A model car's steering servo drives its arm through a spring coupling, which gives way when a wheel hits a kerb. Three nested springs share the work; this is the innermost. Radii are from the servo's axis, heights from the face of the servo's output boss, 0.2 mm below the hub.

- Hub and arm each carry a lug, 30° wide, from radius 5 to 10 mm; the lugs lie one behind the other in line
- The spring must hold the lugs in line from both sides, without play
- Hub drum: radius 6.22 mm
- The next spring lies outside radius 6.82 mm and may be touched
- Free height: 0.9 to 5.7 mm
- Holds about 33 N mm, then lets the lugs part by up to 35° either way and recentres them
- At 35° it passes no more than 100 N mm
- No permanent set; damp and dust
- 30,000 a year

A C-shaped ring does the whole job in one piece. Its ends pinch both lugs, so whichever way the arm is knocked, one lug pushes one end away and the ring pulls it back.

Fitted, it spans 330° and leaves the 30° gap that the lugs fill. It is coiled 18° tighter than that, which gives the holding torque. The strip is 0.45 mm thick, 4.6 mm wide and 6.6 mm in mean radius: 0.314 x 190,000 x 0.035 / (3π x 6.6) = 33.5 N mm. At 35° more it passes 33.5 x 53 / 18 = 99 N mm.

The bending moment opposite the gap is twice the torque, so the stress there is 2 x 99 / 0.155 = about 1,280 MPa. That calls for hard-rolled 301 stainless spring strip, which springs back from about 1,350 MPa and doesn't rust.

The ring clears the drum by 0.15 mm, and has 0.1 mm free at each edge. It is coiled from flat wire. Coiling leaves stress in the wire that adds to the stress of opening, so a ring used as coiled would take a set at the first hard knock and hold less. It must therefore be coiled a little tighter still, tempered at about 400 °C and opened once past the full 53° before it is fitted; the 18° is what remains after that.

CAD program (OpenSCAD, mm):

```openscad
// Inner saver ring. Three nested C-springs pinch the lugs of hub and arm between their ends.

$fn = 96;

RING_R = 6.6;
RING_T = 0.45;
RING_Z = [1, 5.6];
RING_GAP = 30;

rotate([0, 0, RING_GAP / 2])
    rotate_extrude(angle = 360 - RING_GAP)
        translate([RING_R, (RING_Z[0] + RING_Z[1]) / 2])
            square([RING_T, RING_Z[1] - RING_Z[0]], center = true);
```
